100 a year are needed of the part that carries a robot's hand on the last drive of its wrist.

The drive's axis points forward. Datum: its output face, on the axis.
- Output: spigot 16 mm in diameter and 2 mm long, six M3 threads on a 24 mm circle, and a 2 mm pin on that circle. One thread lies straight below the axis; the pin lies 30° from the top, towards the robot's left.
- The hand's top face lies level, 76 mm below the axis, centred 4.5 mm ahead of the output face. It has a spigot of 20 mm diameter and 2.5 mm length, four M5 threads on a 31.5 mm circle at 45°, and a 5 mm pin at the front of that circle.
- The hand must come off from above with a hex key. Behind the output face, the drive and its holder reach 30 mm below the axis.
- A light cover disc is held on the front by an M2 screw, 20 mm below the axis.
- The forearm's sides stand 37 mm to the left and right. Their rounded ends reach 47 mm below the axis, and the hand swings 30° to either side between them.
- Peak moment from the wrist: 28 N m, in either direction.

The hand hangs on a narrow stem, so strength in the thin direction decides. 7075 is milled in one piece: a round hub, a stem and a flange.

The stem is 17 mm wide and 9 mm thick, centred over the flange. Swung by 30°, it passes the ends of the forearm's sides with only 0.3 mm to spare. Those are covers printed in nylon, which can be 0.3 mm out, so the stem may rub on them. It must be narrowed to 15 mm, which leaves 1.3 mm: in the program, STEM_W becomes 15, and the two upper corners go from -18 to -19, so that their radius still fits beside the hub. The M5 heads stand in front of the stem and behind it with 2.4 mm to spare, so a key reaches all four from above. The rear two lie under the drive: the 34 mm between take only the short arm of an angled 4 mm key, which is under 30 mm long. Fore and aft its section modulus is 17 × 9² / 6 = 230 mm³. A moment of 28 N m gives 122 MPa, or about 140 where the M2 thread for the disc takes some metal away. Narrowed to 15 mm, the stem has 15 × 9² / 6 = 203 mm³ and bears 138 MPa, or about 160 at the thread. That is well under the yield of 7075-T6.

The hub has a radius of 17 mm. Its M3 screws grip 6 mm, and their heads are sunk 3 mm, flush under the disc.

The flange is 44 mm across and 7 mm thick. A 20 mm recess centres the hand, and a hole for the 5 mm pin sets its angle. Corners of 6 mm radius lead the stem into hub and flange.

CAD program (CadQuery, mm):

```python
"""Wrist bracket. The origin lies on the drive's axis, 6.5 mm behind its output face; z points up and -y forward."""

import math
import cadquery as cq

FLANGE_DROP, HAND_AHEAD = 76, 11  # the hand's top face, below and ahead of the origin
PITCH = {2: 0.4, 2.5: 0.45, 3: 0.5, 4: 0.7, 5: 0.8, 6: 1, 8: 1.25}
CLEAR = {2: 2.4, 2.5: 2.9, 3: 3.4, 4: 4.5, 5: 5.5, 6: 6.6}
COUNTERBORE = {2: 4.5, 2.5: 5.1, 3: 6.1, 4: 8.1, 5: 10, 6: 11}
LEAD_IN = 0.5
SLIP = 0.04


def polar(r, angle):
    return r * math.cos(math.radians(angle)), r * math.sin(math.radians(angle))


# The wrist module's output
GRIP = 6  # of a link under the screw heads
SCREW = 3
OUTPUT_CIRCLE, OUTPUT_COUNT = 24, 6
SPIGOT_D, SPIGOT_L = 16, 2  # pilot in the link that it turns
PIN_D = 2

SMALL_HUB = 17
FLANGE_D, FLANGE_CIRCLE, FLANGE_SPIGOT, FLANGE_T, STEM_W, STEM_T = 40, 31.5, 20, 7, 17, 9
DISC_SCREW_R = 20
HOLLOW_R, HOLLOW_Z = 6, -18  # the hollows between hub and stem

back, top, half = -6.5, FLANGE_T - FLANGE_DROP, STEM_W / 2
side = half + HOLLOW_R

# The straight flanks touch the hub and the hollows at this angle
touch = math.atan2(HOLLOW_Z, side) + math.acos((SMALL_HUB + HOLLOW_R) / math.hypot(side, HOLLOW_Z))
u, v = math.cos(touch), math.sin(touch)
mid = HOLLOW_R * (1 - math.sqrt(0.5))

stem = (
    cq.Workplane("XZ", origin=(0, back, 0))
    .moveTo(side, top)
    .threePointArc((half + mid + HOLLOW_R * 0 + (HOLLOW_R - 2 * mid) * 0, top + mid), (half, top + HOLLOW_R))
    .lineTo(half, HOLLOW_Z)
    .tangentArcPoint((side - HOLLOW_R * u, HOLLOW_Z - HOLLOW_R * v), relative=False)
    .lineTo(SMALL_HUB * u, SMALL_HUB * v)
    .threePointArc((0, SMALL_HUB), (-SMALL_HUB * u, SMALL_HUB * v))
    .lineTo(-side + HOLLOW_R * u, HOLLOW_Z - HOLLOW_R * v)
    .tangentArcPoint((-half, HOLLOW_Z), relative=False)
    .lineTo(-half, top + HOLLOW_R)
    .tangentArcPoint((-side, top), relative=False)
    .close()
    .extrude(STEM_T)
    # pin hole
    .pushPoints([polar(OUTPUT_CIRCLE / 2, 60)])
    .circle((PIN_D + 0.1) / 2)
    .cutBlind(SPIGOT_L + 1)
    # pilot with a lead-in
    .copyWorkplane(cq.Workplane("ZX", origin=(0, back, 0)))
    .pushPoints([(0, 0)])
    .cskHole(SPIGOT_D, SPIGOT_D + 2 * LEAD_IN, 90)
    # output screws, and the disc's tapped hole
    .copyWorkplane(cq.Workplane("XZ", origin=(0, back - STEM_T, 0)))
    .polarArray(OUTPUT_CIRCLE / 2, 180 / OUTPUT_COUNT, 360, OUTPUT_COUNT)
    .cboreHole(CLEAR[SCREW], COUNTERBORE[SCREW], STEM_T - GRIP)
    .pushPoints([(0, -DISC_SCREW_R)])
    .hole(2, 5)
    .pushPoints([(0, -DISC_SCREW_R)])
    .hole(2 - PITCH[2], 5 + 3 * PITCH[2])
)

flange = (
    cq.Workplane("XY", origin=(0, -HAND_AHEAD, -FLANGE_DROP))
    .circle((FLANGE_D + 4) / 2)
    .extrude(FLANGE_T)
    .pushPoints([(0, 0)])
    .circle(FLANGE_SPIGOT / 2)
    .cutBlind(3)
    .faces("<Z")
    .edges(cq.selectors.RadiusNthSelector(0))
    .chamfer(LEAD_IN)
    .polarArray(FLANGE_CIRCLE / 2, 45, 360, 4)
    .circle(CLEAR[5] / 2)
    .cutThruAll()
    .pushPoints([(0, -FLANGE_CIRCLE / 2)])
    .circle((5 + SLIP) / 2)
    .cutThruAll()
)

result = stem.union(flange)
```
